Design the loop that joins a hand grip to the tail of a cable machine's handle.

- Datum: the free end of the tail, a doubled strap 25 mm wide and about 3.2 mm thick. The loop is fixed to both its faces.
- The grip is a tube 130 mm long, 31.75 mm outside and 25.15 mm inside. It lies across the pull, with its axis 120 mm beyond the datum.
- The grip must be free to turn in the hand, and the loop must not slip out of it.
- A closed fist needs at least 90 mm between the grip and the point where the loop's sides meet.
- Pull: 360 N, shared by the two sides.
- It is bent, twisted and sweated on daily, and touches the back of the hand.
- 2,400 a year.

A single length of polyester webbing runs from one face of the tail, through the grip and back to the other face. It is soft against the hand, and running through the tube lets the grip turn but not escape.

The webbing is 25 mm wide and 1.5 mm thick. That matches the tail and just passes the grip's 25.15 mm bore flat. About 490 mm is hot cut, so that the ends don't fray.

Each end laps 42 mm over the tail, about 1.7 times its width, which leaves room for bar tacks through all the plies. The sides then spread to the grip's ends, with 104 mm between the grip's surface and the fork for the fist.

The sides slant, so each carries a little more than half the pull: 180 × 121 / 104 = 210 N. Over 25 × 1.5 mm that is 5.6 MPa. The stitching, not the webbing, is what needs a pull test.

CAD program (CadQuery, mm):

```python
"""Grip strap. Runs through the grip; both ends are bar-tacked to the tail.

The tail's free end, the brief's datum, is at y = -237; the grip lies beyond it, toward -Y.
"""

import cadquery as cq

STRAP_W = 25
STRAP_T = 1.5
STRAP_FORK = 237
STRAP_LAP = 42
STRAP_L = 357
PLY = STRAP_T / 2 + 0.1
GRIP_D = 31.75
GRIP_L = 130


def webbing(loop, offset):
    return (
        cq.Workplane("XY")
        .add(loop)
        .toPending()
        .offset2D(offset)
        .extrude(STRAP_W / 2, both=True)
    )


# the loop is closed one thickness above the strap ends, then trimmed open
half = [(PLY + STRAP_T, STRAP_LAP - STRAP_FORK + STRAP_T), (PLY + STRAP_T, -STRAP_FORK),
        (GRIP_L / 2 + PLY, GRIP_D / 2 + 0.5 - STRAP_L), (GRIP_L / 2 + PLY, -STRAP_L)]
corners = [(-x, y) for x, y in half] + half[::-1]

loop = (
    cq.Sketch()
    .polygon(corners + corners[:1])
    .vertices("not >Y")
    .fillet(2.75)
    .reset()
    .wires()
    .val()
)

trim = cq.Workplane("XY", origin=(0, STRAP_LAP - STRAP_FORK, 0)).box(
    GRIP_L, STRAP_LAP, 2 * STRAP_W, centered=(True, False, True)
)

result = webbing(loop, STRAP_T / 2).cut(webbing(loop, -STRAP_T / 2)).cut(trim)
```
